Each top corner of a subsea vehicle's welded frame needs a flat seat from which a propeller drive hangs.

- Datum: the centre of the rail's corner bend, at the rail's mid-height; x points to the vehicle's end, y outboard.
- The rail is 316 tube, 22 mm across, bent to an 80 mm centre-line radius.
- The drive's mounting block bolts up from below with two M5 screws at (22.5, 31.6) and (35.2, 18.8) mm. Its seat must lie 3 mm below the rail's mid-height.
- At the stern a 4 mm upright strip stands on the seat's top along the rail, with its inner face at radius 65 mm. Keep screw heads clear of it.
- The drive pushes with 120 N either way, which makes 10 N m at the rail.
- Sea water; 80 a year.

A flat plate inside the bend does this with one weld along the rail. Its outer edge follows the rail's inner side at a 69 mm radius, so it meets the tube at mid-height without a gap to fill.

It is 316, like the rail, and cut by laser: the profile and both 5.5 mm holes come in one pass, and nothing is folded. At 6 mm thick and 96 mm wide the section modulus is 576 mm³, so 10 N m bends it with 17 MPa. Centred on the rail, that thickness also puts the underside at the 3 mm asked for.

The free edge is straight, parallel to the line of the two screws, and leaves 18 mm beyond the screws' centres. The holes lie up to 40 mm from the datum, so M5 heads stay 21 mm clear of the strip.

CAD program (build123d, mm):

```python
"""Gusset, drawn at the port bow corner. The origin is the vehicle's middle, at the rail's mid-height; the brief's datum lies at x = 261.3, y = 230, with the axes the same way."""

from math import cos, radians, sin, tan
from build123d import *

CLEAR = {3: 3.4, 4: 4.5, 5: 5.5, 6: 6.6, 8: 9}
TUBE = 22
RAIL_Y, RAIL_APEX, RAIL_SWEEP, RAIL_BEND = 310, 392, 12, 80
BEARER_T = 6
GUSSET_FROM = 24  # its straight edge, outward of the thruster's axis
DUCT_X = 158
DUCT_Y = 123
DUCT_LEAN = 45
UPPER_SUNK, UPPER_GRIP = 45, 160
WEDGE_SCREWS = (42, 18)
CUT = Mode.SUBTRACT
SIDES = (-1, 1)  # one screw to each side of the drive's axis


def polar(r, angle):
    return r * cos(radians(angle)), r * sin(radians(angle))


def outline(points, plane=Plane.XY):
    """A face through the points; a third number rounds that corner."""
    with BuildSketch() as sketch:
        with BuildLine():
            Polyline([p[:2] for p in points], close=True)
        make_face()
        for p in points:
            if len(p) > 2:
                fillet(sketch.vertices().sort_by_distance((p[0], p[1], 0))[0], p[2])
    return plane * sketch.sketch


def half_section(points):
    """The half section of a round piece, from (diameter, z) or (diameter, z, corner radius)."""
    return outline([(p[0] / 2, *p[1:]) for p in points], Plane.XZ)


def both_sides(points):
    return [*points, *[(-p[0], *p[1:]) for p in reversed(points) if p[0]]]


def round_tool(points):
    return Solid.revolve(half_section(points).face(), 360, Axis.Z)


def bored(d, depth):
    return round_tool([(0, 0), (d, 0), (d, -depth), (0, -depth)])


def cut(tool, places):
    """Takes the tool out of the piece that is being built, at each place."""
    with Locations(*places):
        add(tool, mode=CUT)


def plan(grow):
    """The rails' centre line, grown outward."""
    corner, apex, r = RAIL_APEX + grow / cos(radians(RAIL_SWEEP)) - (RAIL_Y + grow) * tan(radians(RAIL_SWEEP)), RAIL_APEX + grow / cos(radians(RAIL_SWEEP)), RAIL_BEND + grow
    return outline(both_sides([(corner, -RAIL_Y - grow, r), (apex, 0, r), (corner, RAIL_Y + grow, r)]))


GUSSET_AXIS = Vector(DUCT_X, DUCT_Y) + Vector(polar((UPPER_SUNK + UPPER_GRIP) * sin(radians(DUCT_LEAN)), 45))
GUSSET_HOLES = [Pos(GUSSET_AXIS) * Rot(0, 0, 45) * Pos(WEDGE_SCREWS[0], s * WEDGE_SCREWS[1] / 2, BEARER_T / 2) for s in SIDES]

with BuildPart() as gusset:
    with BuildSketch():
        add(plan(-TUBE / 2))
        with Locations(Pos(GUSSET_AXIS) * Rot(0, 0, 45) * Pos(GUSSET_FROM, 0)):
            Rectangle(RAIL_BEND, 1.2 * RAIL_BEND, align=(Align.MIN, Align.CENTER), mode=Mode.INTERSECT)
    extrude(amount=BEARER_T / 2, both=True)
    cut(bored(CLEAR[5], BEARER_T), GUSSET_HOLES)

result = gusset.part
```
